This is the body of a helium-filled 3.5-inch disk drive; everything else mounts on it. Datum: middle of the outline, underside z = 0, plug end +y, in mm.

- Outline: 147 × 101.6 × 26.1.
- 6-32 holes: sides at z 6.35, y −56.7 and 44.9; underside at x ±47.625, y −44.08 and 32.12.
- Spindle: 5.014 shaft at (0, −21.5), collar seat z 10.6. Disks, 95 across, turn at z 6.3 to 22.7.
- Motor: stator round the shaft, 9 bore, seat z 6; its lead leaves through a 3 mm hole at (0, −14) and runs under the floor toward +y.
- Arm pivot: 5 bore at (16, 35.5), seat z 5.
- Magnet yoke: seat z 9.8; 4 mm holes at (9.6, 58.6) and (36.6, 23.2); M2 stud at (39.7, 53.5).
- Head ramp: screw at (−43.6, 13.8), seat z 15.
- Covers: screwed at z 23.45, welded at z 25.4.
- Board: upper face z 2.0, behind y 20; two chips need cooling.
- Feed-through: 17 × 5 at (−18, 61).
- Gas filter: 9.3 × 1.5, upright on z 13 at (43.8, −53.4), edge-on to the spindle: the 9.3 runs along the radius.
- 70 g for 2 ms, 5 to 60 °C, helium-tight.
- 200,000 a year.

The body must be light, tight and accurate at many levels. At this volume I die-cast it in aluminium A380 under vacuum, to keep pores few, and coat it. Milling then bares the seats and the weld rim.

The outer walls have 1.5° of draft. The floor is 2 mm thick, and a sole brings it to 3.5 mm under the disks. That makes it up to 5.4 times as stiff against the shock. A channel in the sole takes the motor lead.

The disk well is milled to a radius of 48 mm, which leaves 0.5 mm round the disks. Behind it the floor steps up to make room for the board's chips, and two bosses reach down to take their heat.

All screw holes are blind, so no thread can leak. Only the shaft, the motor lead and the feed-through pierce the floor, and each gets a seal. Short spigots locate the yoke. Pores that milling opens remain a leak risk, so every drive needs a leak test.

The part in build123d (millimetres):

```python
"""Base."""

from math import asin, cos, degrees, radians, sin, tan
from build123d import *

WIDTH, LENGTH, HEIGHT = 101.6, 146.8, 26.1
SIDE, END = WIDTH / 2, LENGTH / 2
MOUNT_Z = 6.35
MOUNT_Y = (END - 28.5 - 101.6, END - 28.5)
FOOT_X, FOOT_Y = 95.25 / 2, (END - 41.28 - 76.2, END - 41.28)
UNC6 = dict(d=3.5, pitch=0.794, drill=2.7, thread=4.9, depth=6.2)  # 6-32 UNC
M2 = dict(d=2, pitch=0.4, drill=1.6, thread=4.1, depth=4.8)
DRAFT, STOCK, WALL = 1.5, 0.4, 2.4
PARTING_Z, LUG_Z, LEDGE_Z, RIM_Z = 11.5, 20.5, 23.45, 25.4
TOP = [(-34.8, -END), (41.3, -END), (SIDE, -63.9), (SIDE, 59.5), (43.3, 71.3), (-43.3, 71.3), (-SIDE, 59.5), (-SIDE, -57.4)]
RIM_W, RIM_R, RIM_BREAK = 1.45, 3.3, 0.35  # the rim's top and chamfer are milled bare for the weld
SPINDLE, PIVOT = (0, -21.5), (16, 35.5)
WELL_R, WELL_Z, DECK_Z, FLOOR_T = 48, 4.5, 9.4, 2
BELLY_Z, SKIRT_Z, CORE_Z = WELL_Z - FLOOR_T, 3.8, 16.6
SOLE_R, SOLE_T, SOLE_DRAFT, CHANNEL_W = 45, 1.5, 20, 8  # a sole stiffens the floor, so that a shock doesn't swing the disks into the arms
BAY = [(-WELL_R, 6), (WELL_R, 6), (WELL_R, 51.5), (31.5, 68), (-31.5, 68), (-WELL_R, 51.5)]
ARM_PIT = [(-43.5, 7), (26.5, 7), (26.5, 45.5), (12, 45.5), (-43.5, 27.5)]
CHAMBER, CHAMBER_Z, FILTER_ANGLE, WINDOW_ANGLE = [(33, -56.5, 0), (47.9, -56.5, 0), (47.9, -38, 0)], 13, -36, 5.5
FILTER_R, FILTER_SIZE = WELL_R + 6.2, (9.3, 1.5)  # the filter's edges stand in slots
BOSS_W, BOSS_X, REAR_SCREW = 6.6, 42.5, (-2, 65.3)
COVER_SCREWS = [*[(s * x, y) for x, y in ((23.5, -67.4), (44.5, 2), (41.5, 62.5)) for s in (1, -1)], (44.5, -60), (-40, -59.5), REAR_SCREW]
BOARD_SCREWS = [(-37, 40), (-37, 59), (-11.5, 42.6), (-5.2, 64.5), (37, 60.5), (37, 38)]  # beside the contacts and at both ends of the plug
DATUM_SPOTS, SPOT_DEPTH = [(-44.4, -69.6, 4.8), (47.9, 68.8, 4.8), (48.4, -69, 2.4)], 0.2
DATUM_PADS, PAD_L, PAD_Z, PAD_X, PAD_R = (-66.8, 63.6), 3.4, 14.6, 50.4, 3.175
PORT, PORT_SIZE, PORT_R, PORT_SEAT, PORT_Z = (-18, 61), (17, 5), 1.7, (23, 10), 9.8  # feed-through opening
LEAD_AT, LEAD_D = (0, SPINDLE[1] + 7.5), 3
SHAFT_D = 5
PLAY = 0.04
MOTOR_BOSS_D = 9
STATOR_Z = 6
MOTOR_BOSS_Z = 10.6
PARK, SWING = 200, 34.5
COIL_ANGLE = 32
PRONG_W = 4
YOKE_Z = 9.8
POST_R = 24
STOP_D = 7.6
SPIGOT_D = 3.92
SPIGOT_H = 1.2
STANDOFF_R = 29.8
YOKE_ANGLE = PARK - 180 + SWING / 2
POST_ANGLE = SWING / 2 + COIL_ANGLE + degrees(asin((PRONG_W + STOP_D / 2) / POST_R))
PIVOT_SEAT = 5
PIVOT_CAP = 1.5
PIVOT_TOP = LEDGE_Z - PIVOT_CAP - 0.2
RAMP_SCREW_R = 63.4
RAMP_Z = 15
HEEL_R = 61.5
HEEL_H = 1.5
BOARD_Z, BOARD_T = 0.8, 1.2
BOARD_TOP = BOARD_Z + BOARD_T
CHIP_AT = (-1, 55)
CHIP_TOP = BOARD_TOP + 1.3
DRIVER_AT = (35, 48)
DRIVER_TOP = BOARD_TOP + 0.9
HOT_CHIPS, PAD_W, PAD_T, PAD_SQUEEZE = [(CHIP_AT, CHIP_TOP), (DRIVER_AT, DRIVER_TOP)], 7, 1.5, 0.3
ON = (Align.CENTER, Align.CENTER, Align.MIN)
UNDER = (Align.CENTER, Align.CENTER, Align.MAX)


def polar(r, angle, centre=(0, 0)):
    return centre[0] + r * cos(radians(angle)), centre[1] + r * sin(radians(angle))


def inset(corners, by, radius=0):
    """A convex counter-clockwise polygon, moved inward."""
    moved = []
    for before, here, after in zip(corners[-1:] + corners[:-1], corners, corners[1:] + corners[:1]):
        a, b = ((Vector(q[:2]) - Vector(p[:2])).normalized().rotate(Axis.Z, 90) for p, q in ((before, here), (here, after)))
        point = Vector(here[:2]) + (a + b) * by / (1 + a.dot(b))
        moved.append((point.X, point.Y, radius))
    return moved


def outline(corners):
    """A face from corners (x, y, radius)."""
    with BuildSketch() as face:
        Polygon(*[c[:2] for c in corners], align=None)
        for x, y, r in corners:
            if r:
                fillet(face.vertices().sort_by_distance((x, y, 0))[0], r)
    return face.sketch


def turned(profile):
    """A round piece from its half section (radius, z)."""
    with BuildPart() as piece:
        with BuildSketch(Plane.XZ):
            Polygon(*profile, align=None)
        revolve(axis=Axis.Z)
    return piece.part


def ring(outer, inner, height, edge=0.0):
    with BuildPart() as piece:
        Cylinder(outer / 2, height, align=ON)
        Hole(inner / 2)
        if edge:
            chamfer(piece.edges().filter_by(GeomType.CIRCLE), edge)
    return piece.part


def rectangle(width, height, radius):
    return [(sx * width / 2, sy * height / 2, radius) for sx, sy in ((-1, -1), (1, -1), (1, 1), (-1, 1))]


def round_face(at, radius):
    with BuildSketch() as face:
        with Locations(at):
            Circle(radius)
    return face.sketch


def pad_face(at, width, height, radius):
    return outline([(at[0] + x, at[1] + y, r) for x, y, r in rectangle(width, height, radius)])


def drafted(face, start, end, draft=DRAFT, corner=0):
    """A cast wall or core from one level to another, which narrows on its way."""
    with BuildPart() as piece:
        with BuildSketch(Plane.XY.offset(start)):
            add(face)
        extrude(amount=end - start, taper=draft)
        if corner:
            fillet(piece.edges().group_by(Axis.Z)[-1 if end > start else 0], corner)
    return piece.part


def tapped(size):
    """A blind tapped hole, from z = 0 downward."""
    r, core = size["d"] / 2, size["drill"] / 2
    return turned([(0, 0), (0, -size["depth"] - core * tan(radians(20))), (core, -size["depth"]), (core, -size["thread"]), (r, -size["thread"]), (r, 0)])


AT_COMB = Pos(*PIVOT) * Rot(Z=PARK)
YOKE_SCREWS = [polar(POST_R, YOKE_ANGLE + s * POST_ANGLE, PIVOT) for s in (-1, 1)]
STANDOFF = polar(STANDOFF_R, YOKE_ANGLE, PIVOT)
RAMP_SCREW = polar(RAMP_SCREW_R, PARK, PIVOT)
RECESS = inset(TOP, RIM_W, RIM_R)
INSIDE_THREADS = [*[(*p, LEDGE_Z) for p in COVER_SCREWS], (*PIVOT, PIVOT_TOP), *[(*p, YOKE_Z + SPIGOT_H) for p in YOKE_SCREWS], (*RAMP_SCREW, RAMP_Z)]
AT_FILTER = Pos(*polar(FILTER_R, FILTER_ANGLE, SPINDLE)) * Rot(Z=FILTER_ANGLE)


def base_casting():
    """The base as it leaves the die, with stock on the faces that are machined."""
    with BuildSketch() as corner_cores:
        RectangleRounded(WIDTH - 2 * WALL, LENGTH - 2 * WALL, 2)
        with Locations(SPINDLE):
            Circle(WELL_R + WALL, mode=Mode.SUBTRACT)
        add(outline(inset(BAY, -WALL - 0.6)), mode=Mode.SUBTRACT)
        with Locations((0, MOUNT_Y[0] - BOSS_W / 2 - 0.4)):
            Rectangle(WIDTH, LENGTH / 2, align=(Align.CENTER, Align.MIN), mode=Mode.SUBTRACT)
        offset(amount=-1.5)
        offset(amount=1.5)
    front = MOUNT_Y[0] - BOSS_W / 2
    skirt = [(SIDE, front, 0), (SIDE, 57.5, 0), (SIDE - WALL, 57.5, 0), (SIDE - WALL, 4, 0), (39, 4, 0), (41.5, FOOT_Y[0] - 3, 0), (SIDE - WALL, FOOT_Y[0] - 3, 0), (SIDE - WALL, front, 0)]
    with BuildPart() as side:
        add(drafted(outline(skirt), PARTING_Z, SKIRT_Z))
        for y in MOUNT_Y:
            add(drafted(pad_face(((BOSS_X + SIDE + 0.6) / 2, y), SIDE + 0.6 - BOSS_X, BOSS_W, 1), PARTING_Z, -STOCK))
        for y in FOOT_Y:
            add(drafted(pad_face((SIDE - BOSS_W / 2, y), BOSS_W, BOSS_W, 1), PARTING_Z, -STOCK))
    with BuildSketch() as chamber:
        add(outline(CHAMBER))
        add(round_face(SPINDLE, WELL_R + 2), mode=Mode.SUBTRACT)
        offset(amount=-1.3)
        offset(amount=1.3)
        mirror(about=Plane.YZ)
    with BuildSketch() as windows:  # gas passes through the shroud to the filter, and back
        for angle in (FILTER_ANGLE - WINDOW_ANGLE, FILTER_ANGLE + WINDOW_ANGLE):
            with Locations(polar(WELL_R + 0.4, angle, SPINDLE)):
                RectangleRounded(7, 3, 1.2, rotation=angle)
    with BuildSketch() as sole:  # the shaft's seal and the motor lead lie in its channel
        with Locations(SPINDLE):
            Circle(SOLE_R)
            SlotCenterPoint((0, SOLE_R / 2), (0, SOLE_R), CHANNEL_W, mode=Mode.SUBTRACT)
        fillet(sole.vertices().group_by(Axis.Y)[-1], 3)
    bay = inset(BAY, 0, 3)
    boss = [(REAR_SCREW[0] + s * 2.8, y, r) for s, y, r in ((1, BAY[3][1], 1.8), (1, REAR_SCREW[1] - 2.8, 2.5), (-1, REAR_SCREW[1] - 2.8, 2.5), (-1, BAY[3][1], 1.8))]
    with BuildPart() as cast:
        add(drafted(pad_face((0, 0), WIDTH, LENGTH, 3), PARTING_Z, LUG_Z))
        add(drafted(outline([(*p, 0) for p in TOP]), PARTING_Z, RIM_Z + STOCK))
        add([drafted(round_face(SPINDLE, WELL_R + WALL), PARTING_Z, BELLY_Z, corner=3.5), side.part, mirror(side.part, Plane.YZ, mode=Mode.PRIVATE)])
        add(drafted(outline(inset(BAY, -WALL, 4)), PARTING_Z, DECK_Z - FLOOR_T))
        add(drafted(outline(inset(ARM_PIT, -WALL, 5)), PARTING_Z, BELLY_Z))
        add(drafted(sole.sketch, BELLY_Z, BELLY_Z - SOLE_T, SOLE_DRAFT))
        for at, z in HOT_CHIPS:  # bosses take the chips' heat
            add(drafted(pad_face(at, PAD_W + 3.6, PAD_W + 3.6, 2), DECK_Z - FLOOR_T, z + 0.7, 5))
            add(drafted(pad_face(at, PAD_W + 1.2, PAD_W + 1.2, 1), z + 0.7, z + PAD_T - PAD_SQUEEZE, 5), mode=Mode.SUBTRACT)
        for places, z in ((BOARD_SCREWS, BOARD_TOP - STOCK), ([*YOKE_SCREWS, STANDOFF], 3.5)):
            with Locations(*[(*p, z) for p in places]):
                Cone(2.4, 2.7, DECK_Z - z, align=ON)
        for core in corner_cores.faces():
            add(drafted(core, PARTING_Z, CORE_Z, 4, 0.8), mode=Mode.SUBTRACT)
        for core in [*chamber.faces(), *windows.faces(), AT_FILTER * pad_face((0, 0), FILTER_SIZE[0] + 0.9, FILTER_SIZE[1] + 0.9, 1.1)]:
            add(drafted(core, LEDGE_Z + STOCK, CHAMBER_Z, 2), mode=Mode.SUBTRACT)
        add(drafted(outline(inset(TOP, RIM_W + 0.3, RIM_R)), RIM_Z + STOCK, LEDGE_Z + STOCK, 5), mode=Mode.SUBTRACT)
        add(drafted(round_face(SPINDLE, WELL_R - 0.15), RIM_Z, WELL_Z, 2), mode=Mode.SUBTRACT)
        add(drafted(outline(bay[:4] + boss + bay[4:]), LEDGE_Z + STOCK, DECK_Z, 2, 0.8), mode=Mode.SUBTRACT)
        add(drafted(outline(inset(ARM_PIT, 0, 3)), DECK_Z, WELL_Z, 4, 0.8), mode=Mode.SUBTRACT)
        with Locations((*SPINDLE, WELL_Z)):  # motor boss on its shoulder
            Cone(5.8, 5.6, STATOR_Z + STOCK - WELL_Z, align=ON)
            Cone(5.1, 4.8, MOTOR_BOSS_Z + STOCK - WELL_Z, align=ON)
        with Locations((*SPINDLE, MOTOR_BOSS_Z + STOCK)):
            Cone(1.6, 2.1, 7, align=UNDER, mode=Mode.SUBTRACT)
        with Locations((*PIVOT, WELL_Z)):  # pivot post on its shoulder
            Cone(4.2, 4.1, PIVOT_SEAT + STOCK - WELL_Z, align=ON)
            Cone(3.3, 2.7, PIVOT_TOP + STOCK - WELL_Z, align=ON)
        with Locations(*[(*p, DECK_Z) for p in YOKE_SCREWS]):
            Cone(4.1, 4, YOKE_Z + STOCK - DECK_Z, align=ON)
            Cone(2.5, 2.3, YOKE_Z + SPIGOT_H + STOCK - DECK_Z, align=ON)
        with Locations((*STANDOFF, DECK_Z)):
            Cone(2.7, 2.6, YOKE_Z + STOCK - DECK_Z, align=ON)
        add(drafted(pad_face(PORT, *PORT_SEAT, 2), DECK_Z, PORT_Z + STOCK, 5))
        add(drafted(pad_face((RAMP_SCREW[0] - 1.7, RAMP_SCREW[1]), 8.6, 5.2, 2), WELL_Z, RAMP_Z + STOCK))
    return cast.part


with BuildPart() as base:
    add(base_casting())
    Box(WIDTH, LENGTH + 2, RIM_Z, align=ON, mode=Mode.INTERSECT)
    chamfer(base.faces().sort_by(Axis.Z)[-1].outer_wire().edges(), RIM_BREAK)
    with BuildSketch(Plane.XY.offset(LEDGE_Z)):
        add(outline(RECESS))
    extrude(amount=3, mode=Mode.SUBTRACT)
    with Locations((*SPINDLE, WELL_Z)):
        add(ring(2 * WELL_R, 2 * WELL_R - 10, HEIGHT), mode=Mode.SUBTRACT)
    with Locations((*SPINDLE, STATOR_Z)):
        add(ring(16, MOTOR_BOSS_D - PLAY, 6), mode=Mode.SUBTRACT)
    with Locations((*PIVOT, PIVOT_SEAT)):
        add(ring(12, SHAFT_D - PLAY, HEIGHT), mode=Mode.SUBTRACT)
    with Locations(*[(*p, YOKE_Z) for p in YOKE_SCREWS]):
        add(ring(9, SPIGOT_D, 2), mode=Mode.SUBTRACT)
    seats = [(SPINDLE, MOTOR_BOSS_Z, 6), (PIVOT, PIVOT_TOP, 3), (RAMP_SCREW, RAMP_Z, 3.175), (STANDOFF, YOKE_Z, 3), *[(p, YOKE_Z + SPIGOT_H, 3) for p in YOKE_SCREWS]]
    for at, z, r in seats + [((x, y), LUG_Z - SPOT_DEPTH, d / 2) for x, y, d in DATUM_SPOTS]:
        with Locations((*at, z)):
            Cylinder(r, HEIGHT, align=ON, mode=Mode.SUBTRACT)
    with Locations(AT_COMB * Pos(HEEL_R, 0, RAMP_Z - HEEL_H - 0.3)):
        Box(3, 8, 3, align=(Align.MAX, Align.CENTER, Align.MIN), mode=Mode.SUBTRACT)
    with Locations((*PORT, PORT_Z)):
        Box(*PORT_SEAT, 1, align=ON, mode=Mode.SUBTRACT)
    with BuildSketch(Plane.XY.offset(PORT_Z)):
        with Locations(PORT):
            RectangleRounded(*PORT_SIZE, PORT_R)
    extrude(amount=-4, mode=Mode.SUBTRACT)
    with BuildSketch(Plane.XY.offset(PAD_Z)):  # datum pads on the side
        with Locations(*[(PAD_X + PAD_R, y) for y in DATUM_PADS]):
            SlotCenterToCenter(PAD_L, 2 * PAD_R, rotation=90)
    extrude(amount=HEIGHT, mode=Mode.SUBTRACT)
    with Locations(*[(*p, BOARD_TOP) for p in BOARD_SCREWS]):
        Cylinder(3, 1, align=UNDER, mode=Mode.SUBTRACT)
    for at, d in ((SPINDLE, SHAFT_D), (LEAD_AT, LEAD_D)):
        with Locations(at):
            Cylinder(d / 2, MOTOR_BOSS_Z, align=ON, mode=Mode.SUBTRACT)
    with Locations(*INSIDE_THREADS, (*STANDOFF, YOKE_Z), *[Location((*p, BOARD_TOP), (180, 0, 0)) for p in BOARD_SCREWS]):
        add(tapped(M2), mode=Mode.SUBTRACT)
    with Locations(*[Location((s * SIDE, y, MOUNT_Z), (0, s * 90, 0)) for s in (1, -1) for y in MOUNT_Y],
                   *[Location((s * FOOT_X, y, 0), (180, 0, 0)) for s in (1, -1) for y in FOOT_Y]):
        add(tapped(UNC6), mode=Mode.SUBTRACT)

result = base.part
```
